On the upright steel back plate of a switch mechanism, a spring needs something to push up against: 1,030 N when charged, from a coil 32 mm outside and 23 mm inside. A flat guide rod, 20 x 6 mm with its broad side parallel to the plate, runs up the middle of the spring, 16.8 mm in front of the plate, and must slide on through by 66 mm while it tilts by up to 2° along its broad side. The mechanism works indoors, a few times a year, and 200 are built annually.

This is a small shelf: 8 mm S235, 44 mm wide and standing 34.8 mm out, laser-cut flat and welded to the back plate by its straight rear edge. The two plates are then zinc-plated together.

The spring's centre is 16.8 mm from the weld, so the shelf bends with 1,030 × 16.8 = 17.3 N·m. Its section modulus is 44 × 8²/6 = 469 mm³, which gives 37 MPa, with room for the shock of firing.

The weld needs care. The coil's rear comes within 16.8 - 16 = 0.8 mm of the back plate, so a bead under the middle of the shelf would lift the coil. A bead on top alone would leave the underside, which is in tension, unwelded. So the shelf gets a 4 mm fillet along the whole top, round both ends and 8 mm in under each, with the 28 mm between left bare. The beads underneath start 14 mm to each side of the spring's centre and reach to 16.8 - 4 = 12.8 mm behind it, so they clear the coil by √(14² + 12.8²) - 16 = 3 mm. At the underside this weld carries about 38 MPa.

The shelf reaches 18 mm beyond the rod's axis, so the whole 32 mm coil bears on it. The slot is 20.6 x 6.6 mm. Tilted by 2° through 8 mm of plate, the rod needs 20.3 mm, so it slides without jamming and still keeps the spring in line. The front corners are rounded to 8 mm.

The model, in CadQuery:

```python
"""Trip seat. The origin lies on the rod's axis, in the face that the spring pushes on; the back plate is toward +y."""

import cadquery as cq

PIVOT_PLAY = 0.3
PLATE_T = 6
STAR_Y = -20
HAMMER_Y = STAR_Y + 0.5
TRIP_ROD_W = 20
TRIP_SEAT_T = 8

# Weld at the rear edge: 4 mm fillet along the whole top, round both ends and 8 mm in under each; the 28 mm between stay bare for the coil
back = PIVOT_PLAY - HAMMER_Y - PLATE_T / 2
piece = (
    cq.Workplane("XY", origin=(-22, -18, 0))
    .box(44, back + 18, TRIP_SEAT_T, centered=False)
    .edges("|Z and <Y")
    .fillet(8)
)
slot = cq.Workplane("XY").rect(TRIP_ROD_W + 0.6, PLATE_T + 0.6).extrude(TRIP_SEAT_T)

result = piece.cut(slot)
```
